A circuit breaker's trip lever must go back under its latch after every trip. A small spring between lever and contact carrier, which share one pivot, returns it. Three are needed per breaker, 3,000,000 a year.

Heights are from the lever's face; angles are seen from the cover.

- The spring sits round the lever's hub, 3.8 mm in diameter and 1.85 mm high.
- The lever has a peg, 1.6 mm thick and 1.85 mm high, 4.4 mm from the axis.
- The carrier has a post of the same thickness at the same radius, 75° clockwise from the peg. It is 2.2 mm high.
- To trip, the lever turns clockwise toward the post: 3.5° frees the latch, and it can go on to 18°.
- The torque should be about 1.3 N·mm when latched and stay below 2 N·mm. A weak bimetal, pushing on an arm of about 10 mm, has to overcome it.

Every bit of torque here is taken from the bimetal, so the spring should only just return the lever, and with nearly the same force throughout. I wind it from 0.3 mm spring steel on a wire former; once fitted, it has a mean diameter of 4.4 mm and about three and a half turns.

The rate is 206,000 × 0.3⁴/(64 × 4.4 × 3.55) = 1.7 N·mm per radian, or 0.03 per degree. Fitted with 45° of preload it gives 1.3 N·mm when latched and 1.8 N·mm at 18°. At the release point that costs the bimetal 1.4/10 = 0.14 N.

The height decides the number of turns: wound at 0.35 mm pitch, the coil is 1.5 mm high and stays within the 1.85 mm hub. Its 4.1 mm bore leaves 0.15 mm round the hub. It is right-hand, so tripping winds it up. The legs are straight, pass inside peg and post, and end 0.8 mm beyond their centres, so they can't slip off.

The program draws the spring fitted and latched. Wound to that shape it would have no preload, so the wire former must be set to the free shape: 45° less, which is 3.42 turns at 4.4 × 3.546/3.421 = 4.56 mm mean diameter.

The part in CadQuery (millimetres):

```python
"""Trip spring, drawn as fitted and latched, not free.

z = 0 is the middle of the lower leg, 0.3 mm above the lever's face; z points to the cover.
"""

from math import acos, cos, degrees, radians, sin
import cadquery as cq


def polar(radius, angle):
    return cq.Vector(radius * cos(radians(angle)), radius * sin(radians(angle)), 0)


POST_R = 4.4
POST_ANGLE = 50
PEG_ANGLE = 125
PEG_D = 1.6
TRIP_SPRING = (0.3, 2.2, 3, POST_R, POST_ANGLE - PEG_ANGLE + 360)


def torsion_sizes(d, radius, turns, pegs, between):
    """The angle from the first peg to the start of the coil, the angle wound, the pitch and the length of the legs."""
    start = degrees(acos((radius + (d + PEG_D) / 2) / pegs))
    return start, 360 * turns + between - 2 * start, d + 0.05, pegs * sin(radians(start)) + 0.8


def torsion_path(sizes):
    _, wound, pitch, leg = torsion_sizes(*sizes)
    turns = cq.Wire.makeHelix(pitch, pitch * wound / 360, sizes[1]).Edges()[0]
    first, last = turns.startPoint(), turns.endPoint()
    return cq.Wire.assembleEdges(
        [
            cq.Edge.makeLine(first - cq.Vector(0, leg, 0), first),
            turns,
            cq.Edge.makeLine(last, last + polar(leg, wound + 90)),
        ]
    )


path = torsion_path(TRIP_SPRING)
d, radius = TRIP_SPRING[:2]
leg = torsion_sizes(*TRIP_SPRING)[3]

result = (
    cq.Workplane("ZX", origin=(radius, -leg, 0))
    .circle(d / 2)
    .sweep(path, transition="transformed")
)
```
